This shaft turns the platter of a hand-cranked rotary table. Its worm drives a throated 90-tooth wheel, module 1.75, made for a single-start right-hand worm of 31.5 mm pitch diameter. The platter needs up to 40 N m and must not drive the worm back. The crank gives up to 3.1 N m.

Along the shaft from the mesh:
- 40 to 132: plain sleeve, 20 mm bore, taking thrust at both ends.
- 132 to 146: a 2 mm washer and two M20 x 1 lock nuts.
- 149 to 163: dial carrier, 14 mm bore.
- 163 to 197: handwheel, 14 mm bore, then a 2.5 mm washer and a 10.8 mm high M12 nut.

One 5 mm key drives carrier and handwheel. Shaft and sleeve go in together through a 42 mm housing bore, whose axis is 3 mm off the worm's and which ends at -24. Oiled weekly; 600 a year.

I make worm and shaft in one piece, turned from 42CrMo4, with the thread nitrided for wear and the journal ground. The lead angle is atan(1.75 / 31.5) = 3.2°, well under a friction angle of about 6°, so the platter cannot drive it back.

The thread is 35 mm across. The offset housing bore would pass 2 × (21 - 3) = 36 mm. Behind its 36 mm length a groove lets the tool run out, and a 6 mm collar takes the thrust.

The worm overhangs its sleeve by 40 mm. At the wheel 40 N m makes 508 N of thrust and 185 N of separating force. The 19.96 mm journal then sees (185 × 40 + 508 × 15.75) / 781 = 20 N/mm² in bending, which is low for this steel.

The M20 x 1 thread ends in the shoulder for the dial carrier. The 14 mm seat stops 1 mm inside the handwheel, so the nut clamps the wheel and not the shaft.

CAD program (CadQuery, mm):

```python
"""Worm shaft."""

import math
import cadquery as cq

PLAY = 0.04
EDGE = 0.5
KEY_WIDTH, KEY_LENGTH, KEY_DEPTH = 5, 25, 3  # DIN 6885: depth in the shaft
WHEEL_M = 1.75
WORM_D = 31.5
BACKLASH = 0.04  # taken off wheel and worm alike
WORM_HALF, WORM_JOURNAL, WORM_SEAT, WORM_SHOULDER, WORM_END = 18, 20, 14, 149, 210.5
SLEEVE_START = 40
FLANGE_END = 132
DISH_Z = 197
FLANK = math.tan(math.radians(20))


def stepped(start, *steps):
    """The outline (r, z) of steps (diameter, end[, chamfer]), with every standing edge broken."""
    points = []
    for k, (d, end, *own) in enumerate(steps):
        r, c = d / 2, own[0] if own else EDGE
        first = c and (k == 0 or d - steps[k - 1][0] > 2 * c)
        last = c and (k == len(steps) - 1 or d - steps[k + 1][0] > 2 * c)
        points += [(r - c, start), (r, start + c)] if first else [(r, start)]
        points += [(r, end - c), (r - c, end)] if last else [(r, end)]
        start = end
    return points


def revolved(points):
    """The solid of a closed half section (r, z) turned about the shaft's axis."""
    return cq.Workplane("XZ").polyline(points).close().revolve(360, (0, 0, 0), (0, 1, 0))


def root_width(module):
    return math.pi * module / 2 + BACKLASH - 2.5 * module * FLANK


def worm_thread(body, module, worm, half):
    """Cuts a right-hand 20 degree worm from -half to half; a groove passes +x at z = 0."""
    root, lead = worm / 2 - 1.25 * module, math.pi * module
    low, rise = root_width(module) / 2, 2.4 * module
    high = low + rise * FLANK
    turn = (
        cq.Workplane("XZ")
        .polyline([(root + rise, -high), (root + rise, high), (root, low), (root, -low)])
        .close()
        .sweep(cq.Wire.makeHelix(lead, lead, root), isFrenet=True)
    )
    reach = math.ceil((half + high) / lead)
    for k in range(-reach, reach):
        body = body.cut(turn.translate((0, 0, k * lead)))
    return body


WORM_THRUST = SLEEVE_START - PLAY
WORM = stepped(
    -WORM_HALF,
    (WORM_D + 2 * WHEEL_M, WORM_THRUST, 1),
    (WORM_JOURNAL - PLAY, FLANGE_END + 1, 0),
    (WORM_JOURNAL, WORM_SHOULDER, 0.7),
    (WORM_SEAT - 0.02, DISH_Z - 1),
    (12, WORM_END, 1.2),
)
WORM_RELIEFS = [
    (25, WORM_HALF, WORM_THRUST - 6),
    (18.4, FLANGE_END - 1, FLANGE_END + 1),
    (9.4, DISH_Z - 1, DISH_Z + 2),
]
WORM_KEY = WORM_SHOULDER + 15

shaft = revolved(WORM + [(0, WORM_END), (0, -WORM_HALF)])

# Square grooves and thread reliefs: (root diameter, from, to)
for d, z0, z1 in WORM_RELIEFS:
    r = d / 2
    shaft = shaft.cut(revolved([(r, z0), (r + 15, z0), (r + 15, z1), (r, z1)]))

shaft = worm_thread(shaft, WHEEL_M, WORM_D, WORM_HALF)

# A closed keyway on the shaft's +x side
key_plane = cq.Plane(
    origin=(WORM_SEAT / 2 - KEY_DEPTH, 0, WORM_KEY), xDir=(0, 0, 1), normal=(1, 0, 0)
)
key = cq.Workplane(key_plane).slot2D(KEY_LENGTH, KEY_WIDTH).extrude(KEY_WIDTH)

result = shaft.cut(key)
```
